The tether of an underwater vehicle ends in a rigid tube, which a split collar grips. One half of the collar is part of the bracket on the frame. Design the loose half, behind the tube; one a year.

Work from the tube's axis and the middle of its bead. The tube is 25 mm outside; the bead is 29 mm across and 6 mm wide. The fixed half is 36 mm long, and its joint face stops 0.5 mm short of the axis plane. It has two M5 bolts, 22 mm to each side, level with the bead. The tube is free for 24 mm either way from there.

Hauling astern with 120 N, 82 mm above the bead, tips the tube backward; your half then has to hold it with about 930 N, level with the bolts. The tube must not slip lengthwise, and the crew must be able to free the whole tether on deck. Sea water to 60 m.

The pull tips the tube in the collar, and a long collar resists that with less force. I match the fixed half's 36 mm. The half barrel is 35 mm outside, with a 5 mm wall round the 25 mm bore.

A groove 29.4 mm across and 6.4 mm wide takes the bead. It stops the tube lengthwise by its shape, so grip need not be trusted. The joint face also stops 0.5 mm short of the axis, and the 1 mm between the halves lets the bolts close on the tube.

Two ears, 14 mm wide and 8 mm thick, carry the bolts in 5.5 mm holes. With 465 N on each, 7 mm from the middle of the barrel's wall, the ear bends with 465 × 7 / 149 = 22 MPa, about half of what PA12 bears. Tightening bends the ears too, since the halves never meet: 1 N m makes about 1 / (0.2 × 0.005) = 1000 N in an M5 bolt, and 47 MPa, which is all that PA12 bears. So each bolt gets at most 0.5 N m beyond what it takes to run it in; that makes 500 N and 23 MPa. The haul adds little to this: the two bolts already press the tube against the fixed half with 1000 N, more than the 930 N, so the haul mostly takes pressure off that half. With two bolts out, the cap lifts off. Once the plug is off and the tie round the lamp leads is cut, the tether comes away whole.

Printing in nylon powder forms bore and groove in one go, with no tool for a single piece.

The part in FreeCAD (millimetres):

```python
"""Clamp cap. With it and the plug off, and the tie round the lamp leads cut, the tether comes away whole."""

import FreeCAD as App
import Part
from FreeCAD import Vector

PORT, STARBOARD = -1, 1
SIDES = (PORT, STARBOARD)
CLEAR = {2: 2.4, 3: 3.4, 4: 4.5, 5: 5.5, 6: 6.6}  # clearance holes
PRINT_PLAY = 0.4
GUIDE_D = 25
GRIP_D = 35
GRIP_L = 36
GRIP_SLIT = 1
GRIP_BOLT_Y = 22
GRIP_EAR = 8
GRIP_EAR_W = 14
STOP_D, STOP_L = 29, 6  # the bead that takes the tether's pull


def rod(d, z0, z1):
    """A cylinder on the z axis."""
    return Part.makeCylinder(d / 2, z1 - z0, Vector(0, 0, z0))


def grip_bolts(way):
    """Where the collar's bolts leave the half toward way * y."""
    return [Vector(side * GRIP_BOLT_Y, way * (GRIP_SLIT / 2 + GRIP_EAR), 0) for side in SIDES]


def grip_half(way, ear):
    """Half of the collar round the guide, before its bore."""
    split_y = way * GRIP_SLIT / 2
    low_y = split_y if way > 0 else split_y - GRIP_D
    half_space = Part.makeBox(2 * GRIP_D, GRIP_D, 2 * GRIP_L, Vector(-GRIP_D, low_y, -GRIP_L))
    part = rod(GRIP_D, -GRIP_L / 2, GRIP_L / 2).common(half_space)

    x, r = GRIP_BOLT_Y, GRIP_EAR_W / 2
    slot = Part.Wire([
        Part.makeLine(Vector(-x, split_y, -r), Vector(x, split_y, -r)),
        Part.Arc(Vector(x, split_y, -r), Vector(x + r, split_y, 0), Vector(x, split_y, r)).toShape(),
        Part.makeLine(Vector(x, split_y, r), Vector(-x, split_y, r)),
        Part.Arc(Vector(-x, split_y, r), Vector(-x - r, split_y, 0), Vector(-x, split_y, -r)).toShape(),
    ])
    ears = Part.Face(slot).extrude(Vector(0, way * ear, 0))
    part = part.fuse(ears).removeSplitter()

    outward = Vector(0, way, 0)
    for point in grip_bolts(way):
        part = part.cut(Part.makeCylinder(CLEAR[5] / 2, GRIP_EAR + ear, point - outward * GRIP_EAR, outward))
    return part


def grip_bore():
    """The bore, with the groove for the guide's bead."""
    bore = rod(GUIDE_D, -GRIP_L, GRIP_L)
    groove = rod(STOP_D + PRINT_PLAY, -(STOP_L + PRINT_PLAY) / 2, (STOP_L + PRINT_PLAY) / 2)
    return bore.fuse(groove)


half = grip_half(-1, GRIP_EAR)

result = half.cut(grip_bore()).removeSplitter()
Part.show(result)
```
